Under every motor of a small quadcopter, one plate above and one below catch the ends of two frame strips, and a single design has to serve both places. The datum is the motor's axis, with x outward along the arm. The strips have tabs of 4.6 x 1.5 mm at y = ±6.35 mm, turned 16.5° so that they converge outward, and each pushes away from the x axis with 5 N. Two M2 screws pass at y = ±4.5 mm and clamp the stack with about 250 N each. A 4.0 mm clip on the motor's shaft hangs 0.65 mm below the motor's foot. The motor lifts with 3 N and twists with up to 0.04 N m. The yearly need is 2,400 pieces, for outdoor use on a craft where mass matters.

Since one plate serves above and below, it is a flat piece with no handed features: 1.0 mm aluminium 7075-T6, laser-cut, tumbled and anodised. At 2,400 a year the contour should need no machining after the laser, and it gets none.

Two slots of 5.9 x 1.7 mm take the tabs with 0.2 mm of play, and their rounded ends clear the tabs' corners. At least 1.9 mm of metal stays outside each slot to hold the strips' push.

The screws stand so close to the strips that a 2.2 mm hole would break into the slot and leave sharp slivers. I open each hole into its slot with a channel of the same width. The 5.0 mm centre hole clears the shaft's clip and leaves 0.9 mm of web to each screw hole. The outline follows the slots and is rounded all round, about 19.7 x 12.4 mm.

The model, in FreeCAD:

```python
"""Motor plate."""

import FreeCAD as App
import Part
from FreeCAD import Vector
from math import cos, degrees, radians, sin, sqrt, tan

STRIP_T = 1.5
PLATE = 1.0
ARM = 67.0  # centre to motor
M2 = 2.0
M2_CLEAR = 2.2
CROSS = 17.25  # the strips cross at (CROSS, CROSS) in their own axes
BOW_R, BOW_ANGLE = 190.0, 16.5  # an arc to each side, then straight
BOW_CENTRE = CROSS - sqrt(BOW_R**2 - CROSS**2)
BOW_END = BOW_R * radians(BOW_ANGLE)
MOTOR_S = BOW_END + (ARM - BOW_R * sin(radians(BOW_ANGLE))) / cos(radians(BOW_ANGLE))
SLOT_PLAY = 0.2
SLOT_W, SLOT_L, SLOT_R = STRIP_T + SLOT_PLAY, 5.9, 0.55  # takes a tab; the round ends clear its corners
MOTOR_PCD = 9.0  # standard 4 x M2 on a 9 mm circle
MOTOR_HOLE = 5.0
CLAMP_EDGE = [(-6.9, 0), (-4.4, 2.6), (-5.4, 10.9), (5.4, 7.7), (4.6, 2.3), (6.9, 0)]
CLAMP_RADII = [1.7, 3.0, 2.7, 2.7, 2.0, 1.7]


def place(x, y, angle=0.0):
    """A placement in the XY plane, turned about Z."""
    return App.Placement(Vector(x, y, 0), App.Rotation(Vector(0, 0, 1), angle))


def bow(s):
    """The place on a strip's middle line at s, with x along the strip and y outward."""
    arc = max(-BOW_END, min(BOW_END, s))
    return place(0, BOW_CENTRE, -degrees(arc / BOW_R)) * place(s - arc, BOW_R)


def round_corners(points, radii):
    """The face of a polygon with its corners rounded to the radii."""
    points = [Vector(x, y, 0) for x, y in points]
    arcs = []
    for i, (point, radius) in enumerate(zip(points, radii)):
        back = (points[i - 1] - point).normalize()
        ahead = (points[(i + 1) % len(points)] - point).normalize()
        half = back.getAngle(ahead) / 2
        middle = (back + ahead).normalize()
        reach = radius / tan(half)
        arcs.append((
            point + back * reach,
            point + middle * (radius / sin(half) - radius),
            point + ahead * reach,
        ))
    edges = []
    for i, (start, mid, end) in enumerate(arcs):
        edges.append(Part.Arc(start, mid, end).toShape())
        edges.append(Part.LineSegment(end, arcs[(i + 1) % len(arcs)][0]).toShape())
    return Part.Face(Part.Wire(edges))


def clamp_outline():
    """The plate's outline, with all its corners rounded."""
    corners = CLAMP_EDGE + [(x, -y) for x, y in CLAMP_EDGE[-2:0:-1]]
    return round_corners(corners, CLAMP_RADII + CLAMP_RADII[-2:0:-1])


def strip_at_motor(side):
    """Where a strip passes the motor's axis, on that side."""
    return place(0, side * bow(MOTOR_S).Base.y, -side * BOW_ANGLE)


def tab_slot():
    """The slot for a strip's tab, centred on the origin."""
    x, y = SLOT_L / 2, SLOT_W / 2
    face = round_corners([(-x, -y), (x, -y), (x, y), (-x, y)], [SLOT_R] * 4)
    return face.extrude(Vector(0, 0, PLATE))


def screw_slot():
    """A motor screw's hole at the origin, open towards +x."""
    r = M2_CLEAR / 2
    a, b, c, d = Vector(0, -r, 0), Vector(M2, -r, 0), Vector(M2, r, 0), Vector(0, r, 0)
    wire = Part.Wire([
        Part.LineSegment(a, b).toShape(),
        Part.LineSegment(b, c).toShape(),
        Part.LineSegment(c, d).toShape(),
        Part.Arc(d, Vector(-r, 0, 0), a).toShape(),
    ])
    return Part.Face(wire).extrude(Vector(0, 0, PLATE))


plate = clamp_outline().extrude(Vector(0, 0, PLATE))
for side in (-1, 1):
    slot = tab_slot().transformed(strip_at_motor(side).toMatrix())
    plate = plate.cut(slot)
    screw_place = place(0, side * MOTOR_PCD / 2, side * (90 - BOW_ANGLE))
    plate = plate.cut(screw_slot().transformed(screw_place.toMatrix()))
plate = plate.cut(Part.makeCylinder(MOTOR_HOLE / 2, PLATE))

result = plate
Part.show(result)
```
